- Middle gear of an actuator's reduction. It takes the drive from a steel pinion and passes it on to the output wheel, in both directions, at about 420 rpm and in grease.
- Turns on a fixed, hardened 3 mm pin between two shims whose faces are 9.7 mm apart. Axial places count from the first shim.
- Driving pinion: 11 teeth, module 0.6, shift +0.4, centres 14.7 mm apart, face from -0.5 to 4.1.
- Output wheel: 33 teeth, module 0.8, shift -0.4, centres 17.6 mm apart, face from 4.2 to 9.2. Its hub, 11 mm across, fills the space from 0 to 4.2.
- Pressure angle 20 degrees throughout.
- Worst load, with the motor blocked: 140 N at the driving pinion's teeth.
- 50,000 a year.

The centre distances settle the teeth: 38 at module 0.6 for the wheel, 11 at module 0.8 for the pinion. The blocked motor puts 140 N x 11.4 mm = 1.6 N m through the piece, so the pinion's teeth carry 363 N on a 5 mm face. That is about 275 MPa at the root, a job for hardened steel.

A hob needs room to run out beside the wheel, and here the output wheel passes only 0.5 mm from it. Metal injection moulding forms both gears in one piece without a gap, and suits the volume. The piece is then hardened and its 3.05 mm bore honed.

The pinion is shifted by +0.4 to avoid undercut, the wheel by -0.4 to suit its partner. That also keeps the wheel's tip radius at 11.76 mm, 0.34 clear of the output hub. Widths of 3.5 and 5.8 mm leave 0.2 mm of play at each shim.

The model, in build123d:

```python
"""Second cluster.

z = 0 is the wheel's free face, 0.2 from the first shim; the brief's axial places run toward -z.
"""

from math import acos, atan2, cos, degrees, hypot, pi, radians, sin, tan
from build123d import *

LEAD_IN = 0.4  # chamfer of the bore's mouth, on the wheel's side
STAGES = [(0.5, 12, 36), (0.6, 11, 38), (0.8, 11, 33)]
PRESSURE_ANGLE, SHIFT, BACKLASH = 20, 0.4, 0.08  # pinions are shifted out, wheels in; backlash in modules
SECOND_WHEEL_W = 3.5
SECOND_PINION_W = 5.8
GEAR_BORE = 3.05


def polar(radius, angle, about=(0, 0)):
    return (about[0] + radius * cos(radians(angle)), about[1] + radius * sin(radians(angle)))


def taper(length, angle):
    return abs(length) * tan(radians(angle))


UP = (Align.CENTER, Align.CENTER, Align.MIN)


def post(at, d, z0, z1, draft=0, mode=Mode.ADD):
    """A round boss or core: d across at z0, narrowing by the draft toward z1."""
    with Locations(Plane((*at, z0), x_dir=(1, 0, 0), z_dir=(0, 0, z1 - z0))):
        if draft:
            Cone(d / 2, d / 2 - taper(z1 - z0, draft), abs(z1 - z0), align=UP, mode=mode)
        else:
            Cylinder(d / 2, abs(z1 - z0), align=UP, mode=mode)


def bore(at, d, z0, z1, lead_in=0, draft=0):
    """A hole from its mouth at z0 to z1."""
    post(at, d, z0, z1, draft, Mode.SUBTRACT)
    if lead_in:
        post(at, d + 2 * lead_in, z0, z0 + (lead_in if z1 > z0 else -lead_in), 45, Mode.SUBTRACT)


def gear_outline(module, teeth, shift):
    """Involute teeth with rounded roots; one tooth is centred on +x."""
    pitch, alpha = module * teeth / 2, radians(PRESSURE_ANGLE)
    base, tip, root = pitch * cos(alpha), pitch + module * (1 + shift), pitch - module * (1.25 - shift)
    half = degrees((pi / 2 + 2 * shift * tan(alpha) - BACKLASH) / teeth + tan(alpha) - alpha)
    rolls = [tan(acos(base / tip)) * k / 4 for k in range(5)]
    flank = [(base * hypot(1, t), half - degrees(t - atan2(t, 1))) for t in rolls]
    step, foot = 360 / teeth, half + degrees(0.25 * module / root)
    with BuildSketch() as outline:
        with BuildLine():
            for middle in (k * step for k in range(teeth)):
                for side in (-1, 1):
                    Bezier(polar(root, middle + side * foot), polar(root, middle + side * half), polar(base, middle + side * half))
                    Spline(*[polar(r, middle + side * a) for r, a in flank])
                ThreePointArc(*[polar(tip, middle + side * flank[-1][1]) for side in (-1, 0, 1)])
                ThreePointArc(polar(root, middle + foot), polar(root, middle + step / 2), polar(root, middle + step - foot))
        make_face()
    return outline.sketch


stage = 1
wheel_w = SECOND_WHEEL_W
pinion_w = SECOND_PINION_W
hole = GEAR_BORE

(module, _, teeth), (next_module, next_teeth, _) = STAGES[stage : stage + 2]
with BuildPart() as gear:
    extrude(gear_outline(module, teeth, -SHIFT), wheel_w, dir=(0, 0, -1))
    extrude(Plane.XY.offset(-wheel_w) * gear_outline(next_module, next_teeth, SHIFT), pinion_w, dir=(0, 0, -1))
    bore((0, 0), hole, 0, -wheel_w - pinion_w, LEAD_IN)

result = gear.part
```
